This is the floor of a robot vacuum's charging dock; it holds the electronics and reaches under the arriving robot. From the middle of the dock's front face, at floor level (y to the rear), it carries two spring contacts, 8 mm wide, screwed down at (±40, 9), 7 high, with tips at y −65; a 95 g mains module 84 mm long, screwed at (±46, 33), 8 high; a circuit board at (±26, 14), 66 high; and a housing of 138 × 52 mm with 2 mm walls, whose screw bosses end 75 high at (±57, 35). The robot's belly passes 11 mm up, its charging plates, 15 × 18 mm, stop over (±40, −57), 10.5 mm up, and its caster sweeps a radius of 19.5 about (0, −45). A foot may put 700 N on either contact, the plastic needs flame class V-0, and 300,000 are made a year.

Everything in the dock stacks on this part, so one moulding sets all the positions. ABS V0 meets the flame class.

- The floor is 2 mm thick. Two tongues carry the contacts forward under the robot; the plate that joins them ends 6.5 mm short of the caster's sweep.
- Each contact lies in a 9 mm lane between walls 8.6 mm high, which clear the belly by 2.4 mm and the charging plates by 1.9 mm. The walls, each 1.8 mm thick and 63 mm long, take the foot: 700 / (2 × 1.8 × 63) = 3 MPa.
- A 1.5 mm hood covers each contact's tip, so that nothing hooks it up. It is cored from below, without a slide.
- Two hollow towers, 73 mm tall, meet the housing's bosses. Their screws go in from underneath, out of sight.
- Slim posts carry board, module and contacts, and a low fork round each contact stops it turning on its one screw.
- A 2 mm rim locates the housing.

CAD program (CadQuery, mm):

```python
"""Dock base. The origin lies at floor level, 177 mm in front of the middle of the dock's front face."""

from math import radians, tan
import cadquery as cq

WALL = 2
DRAFT = 0.6
LEAN = tan(radians(DRAFT))
PILOT, CLEAR = {2.2: 1.7, 2.9: 2.3}, {2.9: 3.3}  # holes for thread-forming screws
SIDES = (1, -1)  # right, left
DOCK_HALF = 69
DOCK_Y = (177, 229)
DOCK_TOP = 87
CHARGE_AT = (40, 120)
DOCK_TOWERS, DOCK_POSTS, DOCK_BOARD_Z = [(s * 57, 212) for s in SIDES], [(s * 26, 191) for s in SIDES], 66
CONTACT_Y = 186
CONTACT_Z = 7
CONTACT_W = 8
CONTACT_TIP, SHROUD_TOP = 112, 8.6
SUPPLY_AT = (0, 210)
SUPPLY_EAR = (46, 6)
SUPPLY_SCREWS = [(s * SUPPLY_EAR[0], SUPPLY_AT[1]) for s in SIDES]


def level(z):
    return cq.Workplane("XY", origin=(0, 0, z))


def dock_outline(inset, z0, z1):
    return (
        level(z0)
        .center(0, sum(DOCK_Y) / 2)
        .rect(2 * (DOCK_HALF - inset), DOCK_Y[1] - DOCK_Y[0] - 2 * inset)
        .extrude(z1 - z0)
        .edges("|Z")
        .fillet(1)
    )


def lane(z, wide, y0, y1):
    """Rectangles from y0 to y1 along both contacts, ready to extrude."""
    return level(z).pushPoints([(s * CHARGE_AT[0], (y0 + y1) / 2) for s in SIDES]).rect(wide, y1 - y0)


def screw_boss(body, size, places, z0, z1, depth):
    """Bosses from z0 to z1 with a pilot hole from their free end."""
    height = z1 - z0
    body = body.union(
        level(z0).pushPoints(places).circle(2.1 * size / 2 + LEAN * height).extrude(height, taper=DRAFT)
    )
    r, lead = PILOT[size] / 2, 0.3
    pilot = (
        cq.Workplane("XZ")
        .polyline([(0, z1 - depth), (r, z1 - depth), (r, z1 - lead), (r + lead, z1), (0, z1)])
        .close()
        .revolve(360, (0, 0, 0), (0, 1, 0))
    )
    for x, y in places:
        body = body.cut(pilot.translate((x, y, 0)))
    return body


top = DOCK_TOP - 12
x, tip = CHARGE_AT[0], CONTACT_TIP

# floor plate
body = (
    dock_outline(0, 0, WALL)
    .union(lane(0, CONTACT_W + 5, tip - 2.6, DOCK_Y[0] + 4).extrude(WALL).edges("|Z and <Y").fillet(3))
    .union(level(0).center(0, (158 + DOCK_Y[0] + 4) / 2).rect(2 * x, DOCK_Y[0] + 4 - 158).extrude(WALL))
)

# each contact lies between two walls, which take a foot's weight, with its tip under a hood
half, front, back, r = (CONTACT_W + 4.6) / 2, tip - 2.4, DOCK_Y[0] - 0.3, 2.8
walls = (
    level(WALL)
    .moveTo(x - half, back)
    .lineTo(x - half, front + r)
    .tangentArcPoint((x - half + r, front), relative=False)
    .lineTo(x + half - r, front)
    .tangentArcPoint((x + half, front + r), relative=False)
    .lineTo(x + half, back)
    .close()
    .extrude(SHROUD_TOP - WALL, taper=DRAFT)
)
under_hoods = lane(0, CONTACT_W + 0.9, tip - 0.8, tip + 3).extrude(SHROUD_TOP - 1.5, taper=DRAFT)
body = (
    body.union(walls)
    .union(walls.mirror("YZ"))
    .cut(lane(SHROUD_TOP, CONTACT_W + 1, tip + 1.5, DOCK_Y[0]).extrude(WALL - SHROUD_TOP, taper=DRAFT))
    .cut(under_hoods)
)

# locating rim
body = body.union(dock_outline(WALL + 0.25, WALL, WALL + 2).cut(dock_outline(WALL + 1.5, WALL, WALL + 2)))

# hollow screw towers
body = (
    body.union(level(WALL).pushPoints(DOCK_TOWERS).circle(11.4 / 2).extrude(top - WALL, taper=DRAFT))
    .cut(level(0).pushPoints(DOCK_TOWERS).circle(8 / 2).extrude(top - WALL, taper=DRAFT))
    .cut(level(top - WALL).pushPoints(DOCK_TOWERS).circle(CLEAR[2.9] / 2).extrude(WALL))
)

body = screw_boss(body, 2.2, DOCK_POSTS, WALL, DOCK_BOARD_Z, 6)
body = screw_boss(body, 2.2, [(s * x, CONTACT_Y) for s in SIDES], WALL, CONTACT_Z, 6.6)

# cheeks on either side of each contact's tail
inner, outer = (CONTACT_W + 0.3) / 2, (CONTACT_W + 3.4) / 2
cheeks = [(s * (x + t * (inner + outer) / 2), CONTACT_Y + 4.5) for s in SIDES for t in SIDES]
body = body.union(
    level(WALL).pushPoints(cheeks).rect(outer - inner, 3).extrude(CONTACT_Z + 1 - WALL, taper=DRAFT)
)

body = screw_boss(body, 2.9, SUPPLY_SCREWS, WALL, WALL + SUPPLY_EAR[1], SUPPLY_EAR[1] + 0.6)

result = body
```
